Near a robot's tool, a protective hose ends in a plastic clamp. This part joins that clamp to a pad on the tool's holder. Datum: midway between the pad's two threads, in the pad's face.

- Pad: two M8 threads at (0, ±18). Its screws are put in from the front.
- Hose clamp: stands at (-48, -8) on a post with a 28 mm round foot, a 30 mm hexagon and an M12 stud 12 mm long. The back is not accessible for a nut.
- The hose's axis lies 58 mm above the post's foot, and it pulls with up to 130 N in any direction.
- Dusty air, constant movement.
- 1,500 a year.

With no room for a nut, the bracket has to hold the M12 stud in its own thread. The stud is 12 mm long, so the plate is 12 mm thick and uses all of it.

That is far more than the load needs. At worst, 130 N acts 80 mm from the line of the two screws, taken at half the plate's thickness, and makes 10.4 Nm. Across that line, less the two 9 mm holes, this gives about 7 MPa.

The outline widens from 68 mm at the pad to 106 mm behind the post, and ends 30 mm past the stud. The post's foot and hexagon therefore rest fully on the plate. The corners are rounded by 6 mm, so that they don't cut a cable.

It is flat S235, laser cut, with one thread tapped afterwards. Zinc plating is enough protection here.

The model, in FreeCAD:

```python
"""Hose bracket."""

import FreeCAD as App
import Part
from FreeCAD import Vector

METRIC = {3: (0.5, 3.4, 5.5, 6.5, 2.5), 4: (0.7, 4.5, 7, 8, 3), 5: (0.8, 5.5, 8.5, 10, 4), 6: (1, 6.6, 10, 11, 5), 8: (1.25, 9, 13, 15, 6), 10: (1.5, 11, 16, 18, 8),
          12: (1.75, 13.5, 18, 20, 10), 16: (2, 17.5, 24, 26, 14), 20: (2.5, 22, 30, 33, 17), 24: (3, 26, 36, 40, 19)}

STUD = 12
BAR_T = 12


def pierce(shape, spots, d):
    return shape.cut([Part.makeCylinder(d / 2, BAR_T + 2, Vector(x, y, -1)) for x, y in spots])


CROSS_BOLTS = [(0, -18), (0, 18)]
BRACKET_STUD = (-48, -8)

corners = [(22, -34), (22, 34), (BRACKET_STUD[0] - 30, 48), (BRACKET_STUD[0] - 30, -58)]
outline = Part.makePolygon([Vector(x, y, 0) for x, y in corners + corners[:1]])
part = Part.Face(outline).extrude(Vector(0, 0, BAR_T))
part = part.makeFillet(6, [e for e in part.Edges if e.BoundBox.ZLength > BAR_T / 2])
part = pierce(part, CROSS_BOLTS, METRIC[8][1])
part = pierce(part, [BRACKET_STUD], STUD)

result = part
Part.show(result)
```
